Background: a 64 mm robot wheel has 30 small rollers round its rim, all threaded on one wire ring. The ring lies in a groove of the wheel's disc. This part closes the groove. Needed: 24 a year.

Measured from the wheel's axis and the disc's outer face:
- wire ring: 1.4 mm wire at radius 26.5, just below the face;
- rollers: 3 mm wide, with 11 mm tyres, every 12°, the first 6° from a screw; they must turn freely and stand proud of the rim to touch the floor;
- disc: six M3 threads at radius 18;
- hub: an 8 mm threaded spigot through the centre, with a 20 mm round nut that clamps the wheel together;
- a roller may push the ring outwards with 5 N;
- outside, stay within 4 mm of the disc's face, so that the tyres stand out further.

The cover has to hold the ring down between the rollers yet leave every roller free. That makes it a disc with 30 open slots. I mill it from 7075 in one set-up, so holes, slots and rim share a centre.

Slots of 3.4 mm give each 3 mm roller 0.2 mm a side. They run in to radius 20.4, while the tyres reach in to 21. The disc is 58 mm across, so the tyres stand 3 mm beyond it.

What remains between slots are teeth, only 1.2 mm wide at their roots. At 2 mm thick, a single tooth that takes all 5 N at the ring, 4.4 mm out, sees 22 / 0.82 = 27 MPa, which is small for 7075. The 8.1 mm bore slips over the spigot, the nut bears on the solid middle, and six 3.2 mm holes pass the screws.

CAD program (FreeCAD, mm):

```python
"""Wheel cover."""

from math import cos, radians, sin, sqrt

import FreeCAD as App
import Part
from FreeCAD import Vector

ROLLERS = 30
DISC_D = 58
COVER_T = 2
SLOT_W, SLOT_END_R = 3.4, 22.1
WHEEL_SCREWS, WHEEL_SCREW_R = 6, 18
SPIGOT_D = 8
COVER_BORE = SPIGOT_D + 0.1


def polar(r, angle, across=0):
    """The point r along a direction and `across` to its left."""
    a = radians(angle)
    return Vector(r * cos(a) - across * sin(a), r * sin(a) + across * cos(a), 0)


ROLLER_ANGLES = [(k + 0.5) * 360 / ROLLERS for k in range(ROLLERS)]
WHEEL_SCREW_POINTS = [polar(WHEEL_SCREW_R, k * 360 / WHEEL_SCREWS) for k in range(WHEEL_SCREWS)]


def slotted_disc(bore):
    w = SLOT_W / 2
    mouth = sqrt((DISC_D / 2) ** 2 - w**2)  # where the slot sides meet the rim
    pitch = 360 / ROLLERS
    edges = []
    for a in ROLLER_ANGLES:
        right, left = polar(SLOT_END_R, a, -w), polar(SLOT_END_R, a, w)
        rim = polar(mouth, a, w)
        edges += [
            Part.LineSegment(polar(mouth, a, -w), right).toShape(),
            Part.Arc(right, polar(SLOT_END_R - w, a), left).toShape(),
            Part.LineSegment(left, rim).toShape(),
            Part.Arc(rim, polar(DISC_D / 2, a + pitch / 2), polar(mouth, a + pitch, -w)).toShape(),
        ]
    disc = Part.Face(Part.Wire(edges)).extrude(Vector(0, 0, COVER_T))
    return disc.cut(Part.makeCylinder(bore / 2, COVER_T + 2, Vector(0, 0, -1)))


part = slotted_disc(COVER_BORE)
for p in WHEEL_SCREW_POINTS:
    part = part.cut(Part.makeCylinder(1.6, COVER_T + 2, p - Vector(0, 0, 1)))

result = part
Part.show(result)
```
